The oak grip of a pair of hedge shears would split where its steel tang is driven in. This part holds the grip's nose together and gives the steel shoulder a seat. Distances run from the front face of the nose.

- Nose: 26.45 mm across at the front, with a 2 mm edge radius, widening evenly to 29.4 mm at 33.9 mm. There the grip steps out to 32 mm, and the part must not stand proud of it.
- A groove in the nose, 27.6 mm across, runs from 31.9 to 33.9 mm.
- Tang: on the nose's axis, 4 mm thick and 14 mm wide, with 2 mm root radii. Its shoulder is 21 mm wide and is driven up against this part.
- The tang wedges the nose apart with up to about 1.2 kN.
- It must stay on for good, in rain and sap.
- Needed: 100,000 a year.

A closed ring resists splitting best, and a cup also gives the shoulder a steel seat. At 100,000 a year a cup drawn from DC01 sheet, then nickel plated against rust, is the natural choice.

The wall is 0.6 mm. Two walls 33 mm long share the wedging force: 1200 / (2 × 0.6 × 33) = 30 MPa, far below yield.

The cup follows the nose's taper, from 27.5 mm outside at the bottom toward 30.5 mm at the mouth. That also lets it leave the drawing punch easily. Its inside is 0.1 mm smaller than the nose, so it presses on tightly. The bottom edge has a 2 mm outside radius, over three wall thicknesses, which suits drawing.

A 17.5 × 4.4 mm slot in the bottom lets the tang through but stops the 21 mm shoulder. The last 1.5 mm of the rim is rolled inward by 0.8 mm into the groove. That locks the cup on and leaves no sharp rim toward the hand.

CAD program (FreeCAD, mm):

```python
"""Ferrule. z runs from the outside of the cup's bottom, so the nose's front face lies at z = WALL."""

import FreeCAD as App
import Part
from FreeCAD import Vector

STRIP = 4
TANG_W = 14
TANG_ROOT_R = 2
FERRULE_L, FERRULE_D, FERRULE_MOUTH_D, FERRULE_R = 34, 27.5, 30.5, 2
WALL = 0.6
SLOT_L, SLOT_W, SLOT_R = TANG_W + 2 * TANG_ROOT_R - 0.5, STRIP + 0.4, 0.4
RIM_START, RIM_DEPTH = FERRULE_L - 1.5, 0.8  # the ferrule's rim is rolled into a groove of the nose


def ferrule_radius(z):
    return (FERRULE_D + (FERRULE_MOUTH_D - FERRULE_D) * z / FERRULE_L) / 2


def ferrule_cone(inset, length=FERRULE_L):
    """The ferrule's outside as a solid, or with an inset of one wall its inside."""
    cone = Part.makeCone(
        ferrule_radius(inset) - inset,
        ferrule_radius(length) - inset,
        length - inset,
        Vector(0, 0, inset),
    )
    bottom = [e for e in cone.Edges if e.BoundBox.ZMax < inset + 0.01]
    return cone.makeFillet(FERRULE_R - inset, bottom)


def ferrule_cup():
    """The ferrule up to its rolled rim."""
    slot = Part.makeBox(SLOT_L, SLOT_W, WALL, Vector(-SLOT_L / 2, -SLOT_W / 2, 0))
    slot = slot.makeFillet(SLOT_R, [e for e in slot.Edges if e.BoundBox.ZLength > WALL / 2])
    return ferrule_cone(0, RIM_START).cut(ferrule_cone(WALL, RIM_START)).cut(slot)


start, end = ferrule_radius(RIM_START), ferrule_radius(RIM_START) - RIM_DEPTH
rim_base, rim_h = Vector(0, 0, RIM_START), FERRULE_L - RIM_START
rim = Part.makeCone(start, end, rim_h, rim_base).cut(
    Part.makeCone(start - WALL, end - WALL, rim_h, rim_base)
)

result = ferrule_cup().fuse(rim)
Part.show(result)
```
